A 140 mm survey sphere stands on top of a rover and is unscrewed for transport. Its flat base is 29 mm across, with an M5 thread 14 mm deep. Below it is a 5 mm plate, 92 mm in diameter, with a countersunk M5 screw, 25 mm long, coming up through its centre. This part goes between plate and sphere. It must keep that screw standing firmly when the sphere is off, since its head can't be reached from above. A knock puts 50 N on the sphere's centre, 68.5 mm above its base. Rain reaches it, and 20 are made a year.

The screw has to be locked to the plate on its own, before the sphere goes on. So the foot is a thick round nut: a turned disc of 6061-T6, tapped M5 right through. Tightened against the plate, it turns the screw into a fixed stud.

It is 8 mm high, which gives ten turns of thread. Plate and foot use 13 mm of the screw, and the remaining 12 mm enter the sphere without reaching the bottom of its 14 mm thread.

The diameter is 36 mm, so the sphere's whole flat base is supported. A knock of 50 N then tilts it about the edge of that base, 14.4 mm from the screw, which pulls with about 240 N. The faces are square to the thread, and the piece is anodised against rain.

The model, in build123d:

```python
"""Target foot. Tapped M5: it locks the screw to the plate, as a stud for the sphere."""

from build123d import *

TARGET_FOOT_D = 36
TARGET_FOOT_H = 8


def outline(corners, plane=Plane.XY):
    """A polygon of corners (u, v) or (u, v, radius)."""
    area = sum(a[0] * b[1] - b[0] * a[1] for a, b in zip(corners, corners[1:] + corners[:1]))
    with BuildSketch(plane) as sketch:
        Polygon(*[c[:2] for c in (corners if area > 0 else corners[::-1])], align=None)
        for u, v, radius in (c for c in corners if len(c) > 2):
            fillet(sketch.vertices().sort_by_distance((u, v, 0))[0], radius)
    return sketch.sketch


def turned(corners, mode=Mode.ADD):
    """Revolves corners (r, z) about z."""
    revolve(outline(corners, Plane.XZ), Axis.Z, mode=mode)


def eased(r, z0, z1, lead=0.5):
    """The corners of a cylinder with a chamfer at each end."""
    return [(r - lead, z0), (r, z0 + lead), (r, z1 - lead), (r - lead, z1)]


d = TARGET_FOOT_D
bore_d = 5
length = TARGET_FOOT_H

with BuildPart() as tube:
    turned([(bore_d / 2, 0), *eased(d / 2, 0, length, 0.3), (bore_d / 2, length)])

result = tube.part
```
